This part carries a hub motor's fixed axle and slides up and down in a robot's base. Sizes are from the axle's centre at mid-travel.

- Two upright 12 mm rods stand 45 mm in front of and behind the centre. They run in flanged bushes, 18 mm outside and 12 long including a 3 mm flange of 24 mm, one at each end of each bore. Springs press on the upper flanges.
- Travel is 10 mm each way. A buffer's face 35 mm above the centre stops the part itself; rings under the lower flanges end the drop, their tops 38 mm below the centre.
- The axle is 16 mm, with level flats 14 mm apart. Its shoulder stands 18 mm outboard of the rods' plane, the wheel's middle 50 mm.
- The wheel must come out downward. A steel cap, 36 x 49 x 8 mm, with 6.6 mm holes 18 x 31 mm apart, closes the seat from below.

Worst loads are 540 N at the wheel and 12 N m about the axle. Make 80 a year.

540 N acting 50 mm outboard makes 27 N m. With the bushes' centres 44 mm apart, each of the four takes about 310 N, or 2.1 MPa on 12 x 12 mm. That suits polymer bushes, provided that the two bores are parallel. So the carrier is one block of 6061-T6, 36 x 124 x 50 mm, with both bores reamed in one set-up at 17.98 mm for a press fit.

The 50 mm height puts the top face and the lower flanges 10 mm from their stops.

The axle lies in a cross slot 16.1 mm wide, open downward, and its upper flat bears on the slot's roof. The cap sits in a recess whose roof is 0.5 mm above the lower flat, so the screws squeeze the axle and not the block. Four M6 screws at 2.5 N m clamp with about 8 kN. Acting at half the flat's 7.7 mm width, that resists some 30 N m, well over the motor's 12. Their threads are 16 mm deep, as aluminium needs.

The model, in build123d:

```python
"""Wheel carrier. Slides on the rods; the hub motor's axle lies in its cross slot. The axle's centre is the origin."""

from build123d import *

ON = (Align.CENTER, Align.CENTER, Align.MIN)
SIDES = (1, -1)
TIGHT = 0.02  # a pressed seat is this much under size


def grid(x, y):
    """The corners of a rectangle about the origin."""
    return [(a * x / 2, b * y / 2) for a in SIDES for b in SIDES]


AXLE_D = 16
AXLE_FLATS = 14
ROD_PITCH = 90
GUIDE_L = 124
CARRIER_W = 36
CARRIER_H = 50
CAP_L = 49
CAP_SCREWS = grid(18, 31)
CAP_THREAD = 16
TAP_DRILL = 5
RECESS_L, RECESS_Z = CAP_L + 1, 0.5 - AXLE_FLATS / 2  # the cap stands clear of the recess, so that it squeezes the flats
AXLE_SLOT = AXLE_D + 0.1
CARRIER_R = 6
LEAD_IN = 0.5
BUSH_OD = 18  # outside diameter


def slab(x, y, z):
    """A box between two values on each axis."""
    return Solid.make_box(abs(x[1] - x[0]), abs(y[1] - y[0]), abs(z[1] - z[0]), Plane((min(x), min(y), min(z))))


RODS = [(0, side * ROD_PITCH / 2) for side in SIDES]

low = -CARRIER_H / 2
with BuildPart() as carrier:
    with BuildSketch():
        RectangleRounded(CARRIER_W, GUIDE_L, CARRIER_R)
    extrude(amount=CARRIER_H / 2, both=True)
    with Locations(*RODS):
        Hole((BUSH_OD - TIGHT) / 2)
    chamfer(carrier.edges(Select.LAST).filter_by(GeomType.CIRCLE), LEAD_IN)
    add(slab((-CARRIER_W, CARRIER_W), (-RECESS_L / 2, RECESS_L / 2), (low, RECESS_Z)), mode=Mode.SUBTRACT)
    add(slab((-CARRIER_W, CARRIER_W), (-AXLE_SLOT / 2, AXLE_SLOT / 2), (low, AXLE_FLATS / 2)), mode=Mode.SUBTRACT)
    with Locations(*[(x, y, RECESS_Z) for x, y in CAP_SCREWS]):
        Cylinder(3, CAP_THREAD, align=ON, mode=Mode.SUBTRACT)
        Cylinder(TAP_DRILL / 2, CARRIER_H, align=ON, mode=Mode.SUBTRACT)

result = carrier.part
```
